The last gear of a disc drive in a window cleaning robot turns the pad's shaft at 62 rpm, both ways, with 2.2 N m at peak. It sits on a 10 mm shaft with flats 8.1 mm apart, between a collar at z = 0 and a clip groove that starts at z = 12 mm, and is driven by a pinion 32.5 mm away: 11 teeth, module 1, 20°, profile shift +0.4, reaching from z = 3 to 18 mm. On the pinion's axis a worm wheel 34.5 mm across fills the space up to z = 9 mm; from above, a bearing seat 20.3 mm across comes down to z = 14.9 mm, ribs out to 21.6 mm radius to z = 15.5 mm, and the rest of the cover to z = 18.4 mm. The drive is greased for life, and 100,000 wheels are needed a year.

The worm wheel below and the bearing seat above both want the space near the shaft, so the wheel becomes a cup on a long hub. The teeth lie from z = 9.8 to 17.8 mm, which is 0.8 mm clear of the worm wheel. The cup's floor is at z = 12 mm, so the bearing seat and the ribs dip into it. The 15 mm hub runs down beside the worm wheel to the collar.

The centre distance leaves 65 - 11 = 54 teeth, with a shift of -0.4 to suit the pinion. At 2.2 N m they carry 81 N over 8 mm of face, about 29 MPa by estimate. Acetal bears this and runs quietly in grease on a metal pinion. The rim under the teeth is 2.8 mm thick and the floor 2.2 mm.

The bore is slightly tight on both round and flats. The flats carry the torque over the hub's 12 mm. The lower ends of the teeth are chamfered, because the wheel is lowered into mesh from above. Moulding forms teeth, cup and flats together.

The model, in CadQuery:

```python
"""Output wheel. A cup above the worm wheel; the lower ends of its teeth are chamfered to find the pinion's.

Heights here are the robot's: the shaft's collar, z = 0 in the brief, lies at z = 28.5.
"""

import math
import cadquery as cq

PRESSURE, BACKLASH = 20, 0.12
WORM_MODULE, STARTS, WORM_WHEEL_TEETH = 0.8, 2, 40
WORM_PITCH_D = 6.8
HELIX = math.degrees(math.asin(STARTS * WORM_MODULE / WORM_PITCH_D))
WORM_WHEEL_R = WORM_MODULE * WORM_WHEEL_TEETH / 2 / math.cos(math.radians(HELIX))
MODULE, PINION_TEETH, WHEEL_TEETH, SHIFT = 1, 11, 54, 0.4  # the pinion is shifted outward, the output wheel inward
CENTRES = MODULE * (PINION_TEETH + WHEEL_TEETH) / 2
WHEEL_Z, WHEEL_RIM, WHEEL_HUB_D, WHEEL_HUB = (38.3, 46.3), 2.8, 15, (28.5, 40.5)
MOTOR_Y = 31
PINION_TURN = math.asin((MOTOR_Y - WORM_PITCH_D / 2 - WORM_WHEEL_R) / CENTRES)
SHAFT_D = 10
SHAFT_SEAT_FLATS = 8.1


def turned(*profile):
    """The solid of revolution about z of a profile of (r, z)."""
    return cq.Workplane("XZ").polyline(profile).close().revolve(360, (0, 0, 0), (0, 1, 0))


def gear_outline(plane, module, teeth, shift=0.0, thinner=BACKLASH / 2):
    """Involute teeth with round roots, the first one on +x."""
    angle, pitch = math.radians(PRESSURE), module * teeth / 2
    base, root, tip = pitch * math.cos(angle), pitch + module * (shift - 1.25), pitch + module * (shift + 1)

    def involute(a):
        return math.tan(a) - a

    def half(r):
        return ((math.pi / 2 + 2 * shift * math.tan(angle)) / teeth - thinner / (2 * pitch)
                + involute(angle) - involute(math.acos(base / r)))

    def at(r, a):
        return (r * math.cos(a), r * math.sin(a))

    foot = max(base, root + 0.25 * module)
    middle = foot + (tip - foot) * 0.35
    outline = plane.moveTo(*at(foot, -half(foot)))
    for k in range(teeth):
        a, b = (2 * math.pi * j / teeth for j in (k, k + 1))
        outline = (
            outline
            .threePointArc(at(middle, a - half(middle)), at(tip, a - half(tip)))
            .lineTo(*at(tip, a + half(tip)))
            .threePointArc(at(middle, a + half(middle)), at(foot, a + half(foot)))
            .threePointArc(at(root, (a + b) / 2), at(foot, b - half(foot)))
        )
    return outline.close()


(low, high), (z0, z1), r = WHEEL_HUB, WHEEL_Z, MODULE * (WHEEL_TEETH / 2 - SHIFT)
line = math.degrees(PINION_TURN)
phase = line + (180 + (line + 180) * PINION_TEETH) / WHEEL_TEETH

bore = (
    cq.Sketch()
    .circle(SHAFT_D / 2 - 0.025)
    .rect(SHAFT_SEAT_FLATS - 0.05, SHAFT_D, mode="i")
)

wheel = (
    gear_outline(cq.Workplane("XY", origin=(0, 0, z0)), MODULE, WHEEL_TEETH, -SHIFT)
    .extrude(z1 - z0)
    .rotate((0, 0, 0), (0, 0, 1), phase)
)
wheel = wheel.cut(turned((r - 0.5, z0), (r + 2, z0), (r + 2, z0 + 1.2)))

cup = r - 1.25 * MODULE - WHEEL_RIM
wheel = wheel.cut(turned((0, high), (cup, high), (cup + 0.1, z1), (0, z1)).edges("<Z").fillet(1))

wheel = wheel.union(
    turned((0, low), (WHEEL_HUB_D / 2, low), (WHEEL_HUB_D / 2 + 0.1, z0 - 0.8), (WHEEL_HUB_D / 2 + 0.9, z0), (0, z0))
)
wheel = wheel.cut(cq.Workplane("XY", origin=(0, 0, low)).placeSketch(bore).extrude(high - low))
wheel = wheel.cut(
    turned((0, low), (SHAFT_D / 2 + 0.3, low), (SHAFT_SEAT_FLATS / 2 - 0.1, low + 0.7), (0, low + 0.7))
)

result = wheel
```
